A small gearhead drives a belt pulley on its 8 mm shaft. The belt pulls hard sideways, so the shaft's free end needs support. Datum: the shaft's axis, and the plane 34 mm from the gearhead's face where this part begins.

- A bearing, 8 x 16 x 5 mm, is bonded to the shaft's tip and starts at the datum plane. The part must slide off it for service, and must not push it along the shaft.
- The pulley ends 1.5 mm before the plane.
- The motor's bracket offers a face in the plane, 28 to 35 mm from the axis, with M3 threads at 31.5 mm, 5.5 mm either side of centre.
- A solid bar's face stands square to the belt's pull, 35 mm from the axis.
- The belt presses the bearing toward that bar with 280 N standing and up to 400 N in a stroke.
- Indoor use, 30 a year.

The bar stands right where the belt pushes, so I let the part lean on it. An arm 18 mm wide and 8 mm thick runs from the bearing to the bar and ends flush against it, at 35 mm. It is then mainly compressed, at 400/((18 − 6.8) × 8) = 4.5 MPa beside the screw holes, and the two M3 screws only hold it in place.

Round the bearing the arm widens to a 13 mm radius, which leaves 5 mm of wall beside the 16 mm seat. The seat has a sliding fit and is 5.5 mm deep for a 5 mm bearing. That half millimetre keeps the part from pushing the bearing endways. A 14 mm recess behind it clears the inner ring, with 2 mm of floor left, and a lead-in helps the part over the bearing.

6061 is ample. Outline and seat are milled in one set-up, which keeps the seat true to the foot; then the back is faced to 8 mm.

CAD program (build123d, mm):

```python
"""Pulley cheek. The standing belt pulls its pulley with 400 N, and the bearing in this part takes 280 of them off the gearhead.
Its foot stands on the solid bar."""

from build123d import *

FOOT_T = 7
FOOT_H = 18
STEADY_BEARING = (8, 16, 5, 10.6)  # 688, on the tip of each small gearhead's shaft
PULLEY_FLOAT = 0.5  # end room in the seats of the belt pulleys' outer bearings
CHEEK_Z = (34, 42)
BRIDGE_L = 1230
CROSS_PULLEY_Y = 650
CLEAR = {3: 3.4, 4: 4.5, 5: 5.5, 6: 6.6}
LEAD_IN = 0.5
SLIDING_SEAT = 0.01
UP = (Align.CENTER, Align.CENTER, Align.MIN)
CROSS_REACH = CROSS_PULLEY_Y - BRIDGE_L / 2


def bracket_outline(radius, reach):
    with BuildSketch() as outline:
        Circle(radius)
        Rectangle(reach, FOOT_H, align=(Align.MIN, Align.CENTER))
        fillet([v for v in outline.vertices() if 0 < v.X < reach - 1], 6.5)
    return outline.sketch


CHEEK_R, CHEEK_SCREWS = 13, [(CROSS_REACH - FOOT_T / 2, s * 5.5) for s in (-1, 1)]
STEADY_SHOULDER = 14
STEADY_DEPTH = STEADY_BEARING[2] + 1
CHEEK_SEAT = (STEADY_BEARING[1] + SLIDING_SEAT, STEADY_BEARING[2] + PULLEY_FLOAT)  # diameter, depth


def steady_seat(d, depth):
    """The blind pocket of a steady bearing, with its lead-in, and a shoulder for its outer ring."""
    with BuildPart() as room:
        Cylinder(STEADY_SHOULDER / 2, STEADY_DEPTH, align=UP)
        Cylinder(d / 2, depth, align=UP)
        Cone(d / 2 + LEAD_IN, d / 2, LEAD_IN, align=UP)
    return room.part


with BuildPart() as cheek:
    extrude(bracket_outline(CHEEK_R, CROSS_REACH), amount=CHEEK_Z[1] - CHEEK_Z[0])
    add(steady_seat(*CHEEK_SEAT), mode=Mode.SUBTRACT)
    with Locations(CHEEK_SCREWS):
        Hole(CLEAR[3] / 2)

result = cheek.part
```
